A rigid rear axle is guided by two arms that meet at a ball joint on the van's midline; 800 arms are needed a year, and they work in spray and grit. From the ball's centre, each arm starts 42 mm to the side and 43 mm back and runs straight to 262 mm to the side and 420 mm back, with a nose plate welded on above its front end and an axle pad above its rear, both with undersides 5 mm below the ball. Two upright M10 bolts hold it to the pad, 299 and 403 mm behind the ball, each arm takes 2.7 kN up or down at the ball, and nothing may hang lower than 80 mm below the ball.

The arm is a beam clamped at the axle and loaded at the ball. The first bolt lies 299 mm back and 192 mm to the side, so 355 mm from the ball. The moment there is 2,700 x 355 = 0.96 kN m, and the bolt hole lies just there.

There is 75 mm of height to use. I take rectangular tube, 60 mm high, 40 mm wide and with 4 mm walls, so the underside stays 65 mm below the ball and leaves room for the bolt heads. With the holes taken out, the section modulus is about 6,300 mm³ and the stress about 152 MPa. S355 yields at 2.3 times that, but it makes no weld last longer. As the load turns from up to down, the stress swings by 304 MPa, and the welds round the bolt holes lie in this section. A fillet weld there bears a swing of some 70 MPa two million times, and so 304 MPa only about 24,000 times. How many full swings the van makes in its life isn't known, and must be settled before the arm is made.

Tightening a bolt across a hollow tube would crush it. The holes are therefore 19.25 mm wide right through, so that a sleeve can stand inside each one and take the clamp load from wall to wall. The sleeve must be welded to the tube: the bolt's head is smaller than the hole, so it bears on the sleeve alone. They lie on the tube's middle line, away from its corners. Both ends are sawn square, at 436 mm length, and one arm serves either side.

The model, in CadQuery:

```python
"""Trailing arm. Z runs along the tube from its front end, and Y is up; the origin lies on the tube's middle line, 35 mm below the ball's centre."""

import math
import cadquery as cq

TRAIL, TRAIL_H = ((42, 1495), (262, 1872)), 60  # ends of the middle line, to the side of the van's midline and back from the front axle (the ball is at 0, 1452), and depth of the tube

TRAIL_L, TRAIL_BOLTS = math.dist(*TRAIL), (0.68, 0.955)
w = 40
h = TRAIL_H
wall = 4
length = TRAIL_L
holes = [(0, s * TRAIL_L, 19.25) for s in TRAIL_BOLTS]

bore = (
    cq.Workplane("XY")
    .rect(w - 2 * wall, h - 2 * wall)
    .extrude(length)
    .edges("|Z")
    .fillet(wall)
)
part = (
    cq.Workplane("XY")
    .rect(w, h)
    .extrude(length)
    .edges("|Z")
    .fillet(2 * wall)
    .cut(bore)
)
for x, z, d in holes:
    part = part.cut(cq.Workplane("XZ").center(x, z).circle(d / 2).extrude(h, both=True))

result = part
```
